- Job: the fixed track for one row of recirculating balls in a linear module's aluminium body. The carriage runs on two such rows.
- Datum: the line of ball centres.
- Seat in the body: 9 mm high, centred on the datum. It opens 0.5 mm outside the datum, and its back is at 5.5 mm. It is 590 mm long, with a block closing each end that the track must not push on.
- Balls: 4 mm, graded 0.004 mm larger than the space between the two tracks, to leave no play.
- A plastic tongue on the carriage, 1.4 mm high and level with the datum, reaches 3.1 mm outside it and runs the whole length.
- Load on the row: 530 N down or 186 N up, plus preload, at up to 500 mm/s.
- Dry workshop, greased.
- 4,000 a year.

The row is loaded both up and down, so the groove is a gothic arch: R2.12 flanks that touch each ball at 45 degrees above and below.

Rolling contact needs a hard track, so the bar is 100Cr6, drawn to shape, hardened through to 60 HRC and ground. Drawing suits a constant section of this length. The groove is finish-ground only once the bar is bonded into the body: a milled seat can stray by 0.02 mm over 590 mm, five times the 0.004 mm by which the balls are oversize.

The bar is 5 mm deep, with its back hard on the seat. It is 8.9 mm high, which leaves 0.05 mm on each flank for adhesive. Its back corners are rounded 0.6 mm to go into the seat.

Behind the groove a relief, 1.8 mm high and reaching 3.5 mm outside the ball centres, clears the tongue by 0.2 mm above and below and 0.4 mm at its tip. That leaves 2 mm of steel behind it.

At 588 mm the bar stays short of both end blocks. The groove is eased over its last 8 mm.

CAD program (CadQuery, mm):

```python
"""Raceway. x runs from the middle of its length and y outward from the module's centre plane; the ball centres lie at y = 24, z = 0."""

import math

import cadquery as cq

LENGTH = 590
INNER_Y = 24.5
BALL_D = 4
RACE_Y = 24
GROOVE_R = 2.12
CONTACT = 45
PRELOAD = 0.004
RUN_IN = [(0, 0.2), (2, 0.02), (8, 0)]  # entry ramp and crown of a groove: distance from its end, extra depth
RAIL_W, RAIL_H, BOND_LINE = 5, 9, 0.05  # the bar is lower than its seat by a bond line on each flank
RAIL_L = LENGTH - 2  # sawn, and longer once hardened, it still ends short of both blocks
RELIEF_Y = 27.5
RELIEF_H = 1.8
LEAD_IN = 0.6


def arch(x, extra=0):
    """The gothic section round a ball: four arcs, each struck from beyond its centre, touch it at the contact angle."""
    beyond = GROOVE_R - (BALL_D - PRELOAD) / 2
    radius = GROOVE_R + extra
    c, s = math.cos(math.radians(CONTACT)), math.sin(math.radians(CONTACT))
    side = math.sqrt(radius**2 - (beyond * s) ** 2) - beyond * c
    top = math.sqrt(radius**2 - (beyond * c) ** 2) - beyond * s
    u, v = (radius - beyond) * c, (radius - beyond) * s
    return (
        cq.Workplane("YZ", origin=(x, RACE_Y, 0))
        .moveTo(side, 0)
        .threePointArc((u, v), (0, top))
        .threePointArc((-u, v), (-side, 0))
        .threePointArc((-u, -v), (0, -top))
        .threePointArc((u, -v), (side, 0))
        .close()
    )


# The room for a row of balls along x, eased at both ends.
straight = RAIL_L / 2 - RUN_IN[-1][0]
track = arch(-straight).extrude(2 * straight)
run_in = cq.Workplane(
    obj=cq.Solid.makeLoft(
        [arch(RAIL_L / 2 - distance, extra).val() for distance, extra in RUN_IN], True
    )
)

relief = (
    cq.Workplane("XY", origin=(0, RACE_Y, 0))
    .box(RAIL_L, 2 * (RELIEF_Y - RACE_Y), RELIEF_H)
    .edges("|X")
    .fillet(0.5)
)

raceway = (
    cq.Workplane("XY", origin=(0, INNER_Y + RAIL_W / 2, 0))
    .box(RAIL_L, RAIL_W, RAIL_H - 2 * BOND_LINE)
    .edges("|X and >Y")
    .fillet(LEAD_IN)
    .cut(relief)
    .cut(track)
    .cut(run_in)
    .cut(run_in.mirror("YZ"))
)

result = raceway
```
